This shaft belongs to a servo motor with a holding brake. z runs rearward from the mounting face.

- Output: plain 14 h6, ending at z -30. It takes 245 N across its end, 98 N along either way, and 4.5 N m.
- Front bearing, 15 mm bore, z -0.5 to 10.5, fixes the shaft both ways. The recess ahead of it is 24 mm across and reaches z -2.
- Bearing keeper, a 2 mm horseshoe plate, z 10.5 to 12.5, slides in from the side once the bearing is in its seat; its mouth, 20 mm wide, must pass over the shaft.
- Rotor core and end plates, 16 mm bore, z 16 to 60, must not slip.
- Brake disc, 12 mm bore with a slot for a 4 mm key, z 76 to 86, slides on from the rear and holds 1.3 N m.
- Rear bearing, 10 mm bore, z 101 to 109, goes on after the brake.
- Sensor hub, 6 mm bore, rests on the shaft's end at z 116.5, under an M3 screw on the axis.
- 6,000 rpm; 50,000 a year.

Everything behind the front bearing but its keeper goes on from the rear, so the diameters fall that way from one 19 mm collar: 16.08, 11.98, 10.005 and 5.996 mm. The part is turned from C45 steel, and the fits are ground.

The collar stops the front bearing from behind, and leaves the keeper's mouth 0.5 mm on each side. A groove 1.1 mm wide and 14.3 mm across takes a circlip ahead of it, inside the recess. Bending there is 245 x 29.5 / 287 mm³ = 25 MPa, which C45 carries easily.

The core's seat is knurled and 0.08 mm over its bore, so the press fit carries the torque. The neck is 0.02 mm under the brake disc's bore, so the disc can slide. Its keyway is 10 x 4 mm and 2.5 mm deep; 1.3 N m at a radius of 6 mm is 217 N, about 17 MPa on the keyway's straight flank of 6 x 2.15 mm.

The rear end has an M3 thread, 6 mm deep. The front has a centre hole, and 0.6 mm of chamfer leads it into a coupling or pulley.

The model, in FreeCAD:

```python
"""Brake shaft."""

import math
import FreeCAD as App
import Part
from FreeCAD import Vector

EDGE = 0.3  # broken edges and lead-ins
PITCH = {2: 0.4, 2.5: 0.45, 3: 0.5, 4: 0.7, 5: 0.8}
FLANGE_T = 7
FRAME_L = 60
FRAME_END = FLANGE_T + FRAME_L
FRONT_BEARING, FRONT_BEARING_Z = (15, 35, 11, 6, 8), -0.5
REAR_BEARING, REAR_BEARING_Z = (10, 26, 8, 4.8, 7), 66
JOURNAL_GRIP = 0.005
KEEPER_Z = FRONT_BEARING_Z + FRONT_BEARING[2]
CLIP_GROOVE_D = 14.3
CLIP_GROOVE_W = 1.1
SHEET_T = 0.5
SHEETS = 80
STACK_Z = 18
STACK_L = SHEETS * SHEET_T
STACK_END = STACK_Z + STACK_L
CORE_BORE = 16
BALANCE_T = 2
SHAFT_D, SHAFT_OUT, SHAFT_STEP_Z, SHAFT_CHAMFER = 13.995, 30, -4, 0.6
CENTRE_D, CENTRE_MOUTH, CENTRE_DEPTH = 2, 4.2, 4
COLLAR_D, KNURL_D, NECK_D = 19, CORE_BORE + 0.08, 12
STUB_D, STUB_Z, STUB_END = 6, 75.5, 81.5
STUB_M = 3
STUB_THREAD = 6
STUB_DRILL = 7.5
KEY_W = 4
KEY_L = 10
KEY_DEPTH = 2.5
STUB_PLAY = 0.004
BRAKE_L = 35
BRAKE_WEB = (4.5, 9)
BRAKE_Z = FRAME_END + BRAKE_WEB[1]


def slope(angle):
    return math.tan(math.radians(angle))


def half_section(points):
    """(radius, z) points, to be revolved about z."""
    corners = [Vector(r, 0, z) for r, z in points]
    return Part.Face(Part.makePolygon(corners + corners[:1]))


def annulus(outside, bore, z, height):
    base = Vector(0, 0, z)
    return Part.makeCylinder(outside / 2, height, base).cut(Part.makeCylinder(bore / 2, height, base))


def to_axis(profile):
    return half_section([(0, profile[0][1]), *profile, (0, profile[-1][1])])


def turned(profile):
    return to_axis(profile).revolve(Vector(0, 0, 0), Vector(0, 0, 1), 360)


CLIP_Z = FRONT_BEARING_Z - CLIP_GROOVE_W
KNURL_Z = (STACK_Z - BALANCE_T, STACK_END + BALANCE_T + 0.5)


def shaft_steps(extra):
    """Diameter, from z, to z; a brake lengthens the neck by extra."""
    ends = [-SHAFT_OUT, SHAFT_STEP_Z, KEEPER_Z, *KNURL_Z, REAR_BEARING_Z + extra, STUB_Z + extra, STUB_END + extra]
    sizes = [SHAFT_D, FRONT_BEARING[0] + JOURNAL_GRIP, COLLAR_D, KNURL_D, NECK_D - 0.02, REAR_BEARING[0] + JOURNAL_GRIP, STUB_D - STUB_PLAY]
    return list(zip(sizes, ends, ends[1:]))


def shaft_profile(steps):
    """The outline of these steps, with a lead-in on each free edge."""
    points, sizes = [], [0, *[step[0] for step in steps], 0]
    for (d, low, high), before, after in zip(steps, sizes, sizes[2:]):
        lead = EDGE if before else SHAFT_CHAMFER
        points += [(d / 2 - lead, low), (d / 2, low + lead)] if d > before else [(d / 2, low)]
        points += [(d / 2, high - EDGE), (d / 2 - EDGE, high)] if d > after else [(d / 2, high)]
    return points


def make_shaft(extra=0):
    cone = (CENTRE_MOUTH - CENTRE_D) / 2 / slope(30)
    shaft = turned(shaft_profile(shaft_steps(extra)))
    shaft = shaft.cut(annulus(COLLAR_D, CLIP_GROOVE_D, CLIP_Z, CLIP_GROOVE_W))
    shaft = shaft.cut(turned([(CENTRE_MOUTH / 2, -SHAFT_OUT), (CENTRE_D / 2, cone - SHAFT_OUT), (CENTRE_D / 2, CENTRE_DEPTH - SHAFT_OUT)]))
    end, down = Vector(0, 0, STUB_END + extra), Vector(0, 0, -1)
    shaft = shaft.cut(Part.makeCone(CENTRE_MOUTH / 2, 0, CENTRE_MOUTH / 2 / slope(30), end, down))
    shaft = shaft.cut(Part.makeCylinder(STUB_M / 2, STUB_THREAD, end, down))
    return shaft.cut(Part.makeCylinder((STUB_M - PITCH[STUB_M]) / 2, STUB_DRILL, end, down))


KEY_SEAT = Vector(NECK_D / 2 - KEY_DEPTH, 0, BRAKE_Z + KEY_L / 2)


def key_slot():
    r, straight = KEY_W / 2, (KEY_L - KEY_W) / 2
    a = KEY_SEAT + Vector(0, -r, -straight)
    b = KEY_SEAT + Vector(0, -r, straight)
    c = KEY_SEAT + Vector(0, r, straight)
    d = KEY_SEAT + Vector(0, r, -straight)
    top = KEY_SEAT + Vector(0, 0, KEY_L / 2)
    bottom = KEY_SEAT - Vector(0, 0, KEY_L / 2)
    outline = Part.Wire([
        Part.LineSegment(a, b).toShape(),
        Part.Arc(b, top, c).toShape(),
        Part.LineSegment(c, d).toShape(),
        Part.Arc(d, bottom, a).toShape(),
    ])
    return Part.Face(outline).extrude(Vector(KEY_W, 0, 0))


shaft = make_shaft(BRAKE_L).cut(key_slot())

result = shaft
Part.show(result)
```
